The welded sheet head of a washing robot is open on top, 65 mm wide and 146.5 mm long between walls 1.5 and 2 mm thick, which are too thin to take screws. The top slopes by 5°, so the end walls stand that much out of square to it. What is wanted is a frame in that opening to which a 69 by 150 mm sheet lid can be screwed down on a soft seal with M3 screws and sealing washers, often enough to hold IP66 under water jets and degreaser. A motor unit 38 mm wide and 92 mm long must still pass through it for service, and 200 heads are built a year.

The frame is a flat ring of 304, the same steel as sheet heads of this kind, so that it can be welded in all round. It measures 65 by 146.2 mm, which leaves little to fill. Its square ends take up most of the 0.3 mm of play in length, since the end walls lean by 5°. In width it has no play, so the side walls are clamped against it before they are welded. Its top lies level with the walls, and the seal rests on both.

Bars 7 mm wide leave a window of 51 by 132.2 mm, more than the motor unit needs. They also leave 2 mm of steel on each side of an M3 thread. At 3 mm thick the frame gives each screw six turns of thread.

Ten threaded holes, four along each side and one in the middle of each end, stand at most 46.4 mm apart, so that a thin lid presses evenly on the seal. The window's corners are rounded to 4 mm.

The ring is laser cut and tapped.

The model, in OpenSCAD:

```openscad
// Head rim.

$fn = 96;

eps = 0.01;

SIDES = [-1, 1];
HEAD_HALF = 34.5;
HEAD_WALL_T = 2;
HEAD_INNER = HEAD_HALF - HEAD_WALL_T;
RIM_L = 146.2;
RIM_T = 3;
RIM_BAR = 7;
LID_HOLES = [
    for (s = SIDES, k = [0:3]) [s * (HEAD_INNER - RIM_BAR / 2), (k / 3 - 0.5) * (RIM_L - RIM_BAR)],
    for (e = SIDES) [0, e * (RIM_L - RIM_BAR) / 2]
];
RIM_WINDOW = [2 * (HEAD_INNER - RIM_BAR), RIM_L - 2 * RIM_BAR];

module rounded_rectangle(size, radius) {
    offset(r = radius)
        square([size[0] - 2 * radius, size[1] - 2 * radius], center = true);
}

// A rectangular plate with a pattern of holes and a window.
module pierced(width, length, radius, holes, d, window) {
    difference() {
        rounded_rectangle([width, length], radius);
        rounded_rectangle(window, 4);
        for (p = holes)
            translate(p) circle(d = d);
    }
}

linear_extrude(height = RIM_T)
    pierced(2 * HEAD_INNER, RIM_L, 1, LID_HOLES, 3, RIM_WINDOW);
```
